A motorised leg brace pushes the patient's calf through this rigid shell. Soft bands close round the rest of the leg, so the shell lies beside the calf only.

Datum: the shell's axis, at its mid-height; angles from the side that faces the brace.

- Seat on the brace: a hollow of 72 mm radius, with four M4 threads at ±18° and ±22 mm.
- Inside: at least 130 mm across, for the calf and 6 mm of foam. No screw head may stand out under the foam.
- Bands: on each side two 4 mm rivets, at 38° and ±12 mm.
- The patient gets in from the open side; leave at least half the circumference free.
- Load: 340 N fore and aft, at worst all on one edge.
- Wiped with disinfectant. 200 a year.

With 340 N on one edge, the shell bends about the line of its screws. A 4 mm wall, 90 mm high, then has about 70 MPa there, net of the countersinks. That is well within 5052-H32, which also rolls cold to this radius.

The shell spans 100°, enough to reach 12° past the rivets while the leg can still slip in from the side. Its inside is 136 mm across. The M4 heads are sunk flush from within, so the foam lies flat over them. So are the rivets: in plain holes their inner heads would stand 2.4 mm into the 6 mm foam, just where the calf pushes. These four holes therefore have a 90° countersink from within, 7 mm across and 1.4 mm deep, and the rivets are set flush in it. The bands' designer is asked for rivets with an inner head of that shape, not a domed one.

The rivet holes are the same on both edges, so one shell serves either leg. Blanks are laser-cut, rolled and countersunk, then tumbled to take the edge off before painting. Tumbling alone would leave the four corners square, and they could dig into the leg as it slips in. They are cut to a 10 mm radius in the blank. The foam's designer is asked for the same radius, as square foam would stand 4 mm past the metal there.

The model, in build123d:

```python
"""Shank cuff."""

from build123d import *

SIDES = (-1, 1)
CUT = Mode.SUBTRACT


def corners_of(x, y):
    return [(i * x, j * y) for i in SIDES for j in SIDES]


CLEAR = {2.5: 2.7, 3: 3.4, 4: 4.5, 5: 5.5, 6: 6.6, 8: 9}
SUNK = 2.24
RIVET_HOLE = 4.2
RIVET_HEAD = 7  # across the flush inner head
SHANK_CUFF_R = 72
SHANK_CUFF_H = 90
CUFF_RIVETS = (-12, 12)
RIVET_SET = 0.2  # the rivets sink so far into a soft band; here it only shifts where their drill starts
CUFF_WALL = 4
CUFF_ARC = 100
CUFF_CORNER = 10
CUFF_RIVET_ANGLE = 38
SHANK_CUFF_SCREWS = [Rot(0, 0, angle) * Pos(SHANK_CUFF_R - CUFF_WALL, 0, z) * Rot(0, -90, 0) for angle, z in corners_of(18, 22)]


def oblong(width, height, radius=0, at=(0, 0)):
    with BuildSketch() as shape, Locations(at):
        RectangleRounded(width, height, radius) if radius else Rectangle(width, height)
    return shape.sketch


def drill(mouths, diameter, depth):
    with Locations(*mouths):
        Cylinder(diameter / 2, depth, align=(Align.CENTER, Align.CENTER, Align.MAX), mode=CUT)


def countersink(mouths, size, depth):
    drill(mouths, CLEAR[size], depth)
    with Locations(*mouths):
        Cone(size / 2, SUNK * size / 2, (SUNK - 1) * size / 2, align=(Align.CENTER, Align.CENTER, Align.MAX), mode=CUT)


def wrap(radius, t, height, start, arc, mode=Mode.ADD):
    """Part of a hoop about z, outward from radius."""
    revolve(Rot(0, 0, start) * (Plane.XZ * oblong(t, height, at=(radius + t / 2, 0))), Axis.Z, arc, mode=mode)


def cuff_rivets(radius, levels, side):
    """Places that look outward, RIVET_SET inside that radius; side 1 is at the positive angle, side -1 at the negative."""
    return [Rot(0, 0, side * CUFF_RIVET_ANGLE) * Pos(radius - RIVET_SET, 0, z) * Rot(0, 90, 0) for z in levels]


def cuff_shell(radius, height, screws, size):
    """The shell of a cuff: z runs up the limb, x points to the brace."""
    wrap(radius - CUFF_WALL, CUFF_WALL, height, -CUFF_ARC / 2, CUFF_ARC)
    countersink(screws, size, CUFF_WALL + 1)
    drill([screw * Pos(0, 0, 1) for screw in screws], SUNK * size, 1)
    drill([at for s in SIDES for at in cuff_rivets(radius + 1, CUFF_RIVETS, s)], RIVET_HOLE, 10)
    # 90 degree countersinks for the rivets, from 1 mm inside the wall
    with Locations(*[at * Pos(0, 0, -1) for s in SIDES for at in cuff_rivets(radius - CUFF_WALL + RIVET_SET, CUFF_RIVETS, s)]):
        Cone(RIVET_HEAD / 2 + 1, 0, RIVET_HEAD / 2 + 1, align=(Align.CENTER, Align.CENTER, Align.MIN), mode=CUT)


with BuildPart() as cuff:
    cuff_shell(SHANK_CUFF_R, SHANK_CUFF_H, SHANK_CUFF_SCREWS, 4)
    straight = cuff.edges().filter_by(GeomType.LINE).group_by(Axis.Z)
    fillet(straight[0] + straight[-1], CUFF_CORNER)  # the four corners, cut in the blank

result = cuff.part
```
